In a survey vehicle's flooded nose stands an acoustic modem, an upright cylinder 36 mm across. A small compass needs a steady place on it, and this part provides that.
- Grips the modem between 18 and 40 mm above its foot, without marking it, and can be turned to set the compass before it is tightened.
- Carries a potted compass, 13 x 13 x 2 mm, bonded on upright; nothing magnetic near it.
- On the inboard side a tilting camera head swings past, 22 mm from the modem's axis.
- On the other sides there is room to 37 mm from that axis.
- Sea water; no load but the compass's 1 g and the knocks of handling.
- Tightened with a hexagon key from the compass's side.

A slit collar grips all round and can be turned before it is tightened. I mill it from ABS: it is non-magnetic, soft against the modem's anodising, and adhesive holds on it, which it hardly does on acetal.

The bore is 36.04 mm. Inboard the wall is 3.5 mm thick, so the outside lies 21.5 mm from the axis and the camera head passes with 0.5 mm to spare.

Away from the camera head, the collar grows into a block with a flat face 23 mm from the axis, 38 mm wide and 22 mm high. The compass sits near its middle. A 2 mm slit runs parallel to that face into the bore, and two M3 screws beside the compass cross it into threads in the block, one near the top and one near the bottom, so the collar closes evenly. Both screws are of stainless steel 316, which is hardly magnetic; carbon steel so near would pull the compass off its heading.

CAD program (CadQuery, mm):

```python
"""Modem collar. The modem's axis is z, and z = 0 is the collar's underside, 18 mm above the modem's foot. x points out of the compass's face; the camera head passes on the side that lies 55 degrees from -x towards -y."""

import math
import cadquery as cq

SLIT = 2
MODEM_R = 18
COLLAR_H = 22
COLLAR_FACE = 23
COLLAR_SCREW = -20.5
PITCH = {2: 0.4, 3: 0.5, 4: 0.7, 5: 0.8, 6: 1, 10: 1.5, 12: 1, 16: 1}
CLEAR = {2: 2.4, 3: 3.4, 4: 4.5, 5: 5.5, 6: 6.6}

COLLAR_HOLES = [(COLLAR_SCREW, z) for z in (4.5, COLLAR_H - 4.5)]


def corner(x, y):
    """Selects the upright edge at a corner of the outline."""
    return cq.selectors.NearestToPointSelector((x, y, COLLAR_H / 2))


block = (
    cq.Workplane("XY")
    .polyline([(COLLAR_FACE - 17, -25), (COLLAR_FACE, -25), (COLLAR_FACE, 13), (0, 13), (-6, -19)])
    .close()
    .extrude(COLLAR_H)
    .edges(corner(COLLAR_FACE - 17, -25)).fillet(3)
    .edges(corner(COLLAR_FACE, -25)).fillet(1)
    .edges(corner(COLLAR_FACE, 13)).fillet(3)
)

# The ring runs into the block with a radius on both sides
collar = (
    cq.Workplane("XY")
    .circle(MODEM_R + 3.5)
    .extrude(COLLAR_H)
    .union(block)
    .edges("|Z")
    .filter(lambda e: abs(math.hypot(e.Center().x, e.Center().y) - MODEM_R - 3.5) < 0.01)
    .fillet(3)
)

# Bore and clamping slit
collar = collar.cut(cq.Workplane("XY").circle(MODEM_R + 0.02).extrude(COLLAR_H)).cut(
    cq.Workplane("XY").center(COLLAR_FACE - 8, -MODEM_R).rect(SLIT, MODEM_R + 8).extrude(COLLAR_H)
)

# Clamping screws: clear up to the slit, tapped blind beyond it
collar = (
    collar.copyWorkplane(cq.Workplane("YZ", origin=(COLLAR_FACE, 0, 0)))
    .pushPoints(COLLAR_HOLES)
    .hole(CLEAR[3], 8)
)
for d, depth in ((3, 8.5), (3 - PITCH[3], 8.5 + 2 * PITCH[3])):
    collar = (
        collar.copyWorkplane(cq.Workplane("YZ", origin=(COLLAR_FACE - 9, 0, 0)))
        .pushPoints(COLLAR_HOLES)
        .hole(d, depth)
    )

result = collar
```
